- The main lens of a head magnifier: 4.8 dioptres for both eyes, over at least 70 x 25 mm.
- The eyes may converge by 15 prism dioptres at most.
- Datum: centre of the field, on the inner face of the hood's 2 mm front wall.
- The wall's window is 88.4 mm wide, reaches 15.2 mm up and is open below; a bench lies 15.5 mm down.
- Four 3 mm screws at ±48.5, ±10.5 clamp it between the wall and two brackets whose faces lie 2 mm behind.
- Bracket pegs, 2 mm across and 1.6 mm long, at ±48.5, ±4.5.
- The wall's inside begins to curve rearward at about ±51.5.
- Another lens comes to 4.5 mm behind the datum.
- A thumb presses anywhere with 50 N. Long cooling costs money.
- Yearly need: 100,000.

I mould this in optical acrylic, which is light and needs no grinding. Both faces are convex with a 204 mm radius: 0.49 x 2 / 0.204 = 4.8 dioptres.

The optical centres lie 14 mm either side of the middle. The eyes then converge 2 x 1.4 x 4.8 = 13 prism dioptres. One central lens would avoid that but be nearly 12 mm thick; this one is 6.5 mm. Of that, 3.7 mm lies behind the seat, which leaves 0.8 mm to the next lens.

The 88 x 30 mm field stands in the window and locates the plate. Lugs 2 mm thick reach 54.5 mm from the middle. The screws pass through 3.4 mm slots open to the top and bottom edges, so no thin bridge is left to crack. The lugs' ends are bevelled 0.6 x 3 mm to clear the curved wall. Holes of 2.1 mm take the pegs.

CAD program (CadQuery, mm):

```python
"""Fixed plate."""

import cadquery as cq

FIELD_W = 88
FIELD_H = 30
FIXED_R, FIXED_FRONT, FIXED_BACK = 204, 2.8, 3.7  # radius of both faces, and their height over the lugs' seat
EDGE_DRAFT = 1
FIXED_CENTRE = 14
LUG_T, LUG_R, LUG_BEVEL_W, LUG_BEVEL = 2, 1, 3, 0.6  # the lugs' ends are bevelled to clear the hood's round corners
SCREW_X = 48.5
SCREW_Y = 10.5
SCREW_D = 3
CLEAR_D = 3.4
LUG_X = SCREW_X + 2 * SCREW_D  # the fixed plate's lugs reach 2 d past the screws
PEG_D = 2
PEG_Y = 4.5
PEG_PLAY = 0.1
PEGS = [(x, y) for x in (-SCREW_X, SCREW_X) for y in (-PEG_Y, PEG_Y)]


def lens_pair(radius, thick, centre):
    """Two plano-convex fields side by side, flat on z = 0, each thickest at centre from the middle."""
    ball = cq.Workplane("XZ", origin=(centre, 0, thick - radius)).sphere(radius)
    half = cq.Workplane("XY").box(FIELD_W, 2 * FIELD_H, 4 * thick, centered=(False, True, True))
    return (
        cq.Workplane("XY")
        .rect(FIELD_W, FIELD_H)
        .extrude(thick + 1, taper=EDGE_DRAFT)
        .intersect(ball)
        .intersect(half)
        .mirror("YZ", union=True)
    )


# the screws pass through open slots, which leave no thin bridge of acrylic to crack
lugs = (
    cq.Sketch()
    .rect(2 * LUG_X, FIELD_H)
    .rarray(2 * SCREW_X, FIELD_H, 2, 2)
    .slot(FIELD_H - 2 * SCREW_Y, CLEAR_D, angle=90, mode="s")
    .reset()
    .vertices(">Y or <Y")
    .fillet(LUG_R)
    .reset()
    .rect(FIELD_W - 1, FIELD_H, mode="s")
)

bevels = (
    cq.Workplane("XZ")
    .polyline([(LUG_X - LUG_BEVEL_W, 0), (LUG_X, 0), (LUG_X, LUG_BEVEL)])
    .close()
    .extrude(FIELD_H, both=True)
    .mirror("YZ", union=True)
)

# these place the brackets
pegs = cq.Workplane("XY").pushPoints(PEGS).circle((PEG_D + PEG_PLAY) / 2).extrude(LUG_T)

plate = (
    cq.Workplane("XY")
    .placeSketch(lugs)
    .extrude(LUG_T, taper=EDGE_DRAFT)
    .cut(bevels)
    .cut(pegs)
    .union(lens_pair(FIXED_R, FIXED_BACK, FIXED_CENTRE))
    .union(lens_pair(FIXED_R, FIXED_FRONT, FIXED_CENTRE).rotate((0, 0, 0), (1, 0, 0), 180))
)

result = plate
```
